In a small servo's gear train, this pinion drives the output wheel. It turns on a fixed, hardened 1.5 mm pin, between two thrust faces 7.3 mm apart. Heights are from the lower face.

- Output wheel: axis 8.0 mm away, 30 teeth, module 0.4, 20°, shifted -0.4, tip Ø12.5, at 0 to 5.4 mm. The ratio is 3:1.
- A brass wheel drives the pinion and must stay fixed to it for good. Its underside is at 5.9 mm, its hub ends at 7.2 mm, and its hole may be up to 5 mm across.
- A rotating 2.6 mm shank stands 4.14 mm from the axis, up to 3 mm high.
- Torque at stall is 0.16 N·m. The two meshes together press the pinion on its pin with about 117 N. It turns at 300 rpm, greased.
- We need 120,000 a year.

Ten teeth of module 0.4 follow from the ratio. Shifted +0.4, they match the wheel at 8.0 mm and are all but free of undercut. The tip circle of 5.1 mm passes the rotating shank with 0.29 mm to spare.

With 75 N on the tip of one tooth, the root sees about 180 MPa, which case-hardening steel carries easily. The thin hard case is there for wear, on the teeth and in the bore. The bore is 1.53 mm, sized before hardening because it is too small to grind. Over the pinion's 7.1 mm length the pin pressure is about 11 MPa, and 0.1 mm of play remains at each end.

The top 1.3 mm is a stub with the same teeth, turned down to 4.6 mm. Pressed into a toothed hole, it keys the brass wheel without a separate part, and the step up to 5.1 mm is the shoulder that sets the wheel's height. One hobbing pass cuts both lengths.

CAD program (FreeCAD, mm):

```python
"""Third pinion. The lower thrust face, from which the brief counts heights, lies at Z = 17.3."""

import math

import FreeCAD as App
import Part
from FreeCAD import Vector

LEAD_IN = 0.3


class Teeth:
    def __init__(self, count, module, shift, tip_d):
        self.count = count
        self.module = module
        self.shift = shift
        self.tip_d = tip_d

    @property
    def root_d(self):
        return self.module * (self.count - 2.5 + 2 * self.shift)


PRESSURE_ANGLE, BACKLASH = 20, 0.015  # off each gear; with the play of bores and bearings the output loses 1.2 degrees
PINION_3 = Teeth(10, 0.4, 0.4, 5.1)
BREAK = 0.1
BORE_PLAY = 0.03  # the bores are too small to grind, so they are sized before hardening and pressing
PIN_3_D = 1.5
WHEEL_3_Z = (23.2, 25.5)
PINION_3_Z = (17.4, 24.5)
STUB_3_D = 4.6


def polar(r, angle, z):
    return Vector(r * math.cos(angle), r * math.sin(angle), z)


def half_tooth(teeth, r):
    """Half the angle, in radians, that an involute tooth spans at radius r."""
    pressure = math.radians(PRESSURE_ANGLE)
    pitch_d = teeth.module * teeth.count
    thickness = teeth.module * (math.pi / 2 + 2 * teeth.shift * math.tan(pressure)) - BACKLASH
    roll = math.acos(min(pitch_d / 2 * math.cos(pressure) / r, 1))
    return thickness / pitch_d + (math.tan(pressure) - pressure) - (math.tan(roll) - roll)


def toothed(teeth, tip_d, z):
    """The outline of a spur gear with a tooth on +X, at level z."""
    tip, root = tip_d / 2, teeth.root_d / 2
    base = teeth.module * teeth.count / 2 * math.cos(math.radians(PRESSURE_ANGLE))
    foot = base if base > root + 0.03 else root
    radii, step = (foot, (foot + tip) / 2, tip), 2 * math.pi / teeth.count
    half = half_tooth(teeth, foot)
    edges = []
    for k in range(teeth.count):
        turn = k * step
        up, down = [[polar(r, turn + side * half_tooth(teeth, r), z) for r in radii] for side in (-1, 1)]
        start, end, following = [polar(root, a, z) for a in (turn - half, turn + half, turn + step - half)]
        if foot > root:
            edges.append(Part.LineSegment(start, up[0]).toShape())
        edges.append(Part.Arc(*up).toShape())
        edges.append(Part.Arc(up[2], polar(tip, turn, z), down[2]).toShape())
        edges.append(Part.Arc(*down[::-1]).toShape())
        if foot > root:
            edges.append(Part.LineSegment(down[0], end).toShape())
        edges.append(Part.Arc(end, polar(root, turn + step / 2, z), following).toShape())
    return Part.Face(Part.Wire(edges))


def turned(points):
    """A solid turned about Z from (diameter, level) points. Its seam lies on +Y, in a tooth gap."""
    section = [Vector(0, d / 2, z) for d, z in points]
    face = Part.Face(Part.makePolygon(section + section[:1]))
    return face.revolve(Vector(0, 0, 0), Vector(0, 0, 1), 360)


def stub(d, end_z, shoulder_z):
    """A pinion's stub from its end, with a lead-in, to its shoulder."""
    return [(d - LEAD_IN, end_z), (d, end_z + (LEAD_IN if shoulder_z > end_z else -LEAD_IN)), (d, shoulder_z)]


low, high = PINION_3_Z
PINION_3_BLANK = [
    (PINION_3.tip_d - 2 * BREAK, low),
    (PINION_3.tip_d, low + BREAK),
    (PINION_3.tip_d, WHEEL_3_Z[0]),
    *stub(STUB_3_D, high, WHEEL_3_Z[0])[::-1],
]

blank = turned([(0, low), *PINION_3_BLANK, (0, high)])
teeth = toothed(PINION_3, PINION_3.tip_d + 0.02, low).extrude(Vector(0, 0, high - low))
hole = Part.makeCylinder((PIN_3_D + BORE_PLAY) / 2, high - low, Vector(0, 0, low))

result = blank.common(teeth).cut(hole).removeSplitter()
Part.show(result)
```
